On a drone's rear arms the motors hang upside down, with the propellers beneath. Mounted straight on the motor, the blades would pass about 14 mm under the arm. They flex upward in fast flight, so at least 19 mm is wanted at rest. Design the piece that goes between.

- Motor: flat face, 30 mm across. An 8 mm shaft stands 4 mm out of it. Four M3 threads, 6 mm deep, on a 20 mm circle.
- Propeller: hub 7 mm thick, bore 8.1 mm, four 3.2 mm holes on the same circle. A 3 mm plate covers it.
- Peak load: 70 N thrust, which presses the propeller toward the motor, and 2.5 N m.
- The propeller must run true, up to 2950 rpm.
- 400 a year.

Running true decides the shape. The shaft is only 4 mm long, so once the propeller moves away it no longer reaches the hub. The adapter has to take its centre from the shaft and hand it on.

- A recess, 8.05 mm across and 4.3 mm deep, fits over the shaft and clears its end.
- On the other side an 8 mm spigot, 4 mm long, centres the propeller. A 0.5 mm chamfer leads it in.
- Body and spigot are turned in 6061. The piece is parted off, then faced, recessed and drilled from the motor's side, on the same axis.
- The body is 30 mm across, like the motor's face, and 7 mm thick. That brings the blades about 21 mm below the arm.

Four 3.2 mm holes let the propeller's screws run through into the motor, so the adapter needs no threads. At 22 mm, less 17 mm of stack, they engage 5 mm. Thrust presses the stack together; torque puts 2.5 / 0.010 / 4 = 63 N on each screw.

The model, in CadQuery:

```python
"""Propeller adapter. z = 0 is the face on the motor; z points to the propeller, which is down on the drone."""

import cadquery as cq

PILOT_PLAY = 0.05
HUB_HOLES = 20
HUB_BORE = 8
ADAPTER, ADAPTER_RECESS, ADAPTER_SPIGOT = (30, 7), 4.3, 4

# Drops a rear propeller, whose blades flex up toward the arm in fast flight; centred on the shaft, it centres the hub
result = (
    cq.Workplane("XY")
    .circle(ADAPTER[0] / 2)
    .extrude(ADAPTER[1])
    .faces(">Z")
    .workplane()
    .circle(HUB_BORE / 2)
    .extrude(ADAPTER_SPIGOT)
    .faces(">Z")
    .edges()
    .chamfer(0.5)
    .faces("<Z")
    .workplane()
    .hole(HUB_BORE + PILOT_PLAY, ADAPTER_RECESS)
    .polarArray(HUB_HOLES / 2, 0, 360, 4)
    .hole(2 * 1.6)
)
```
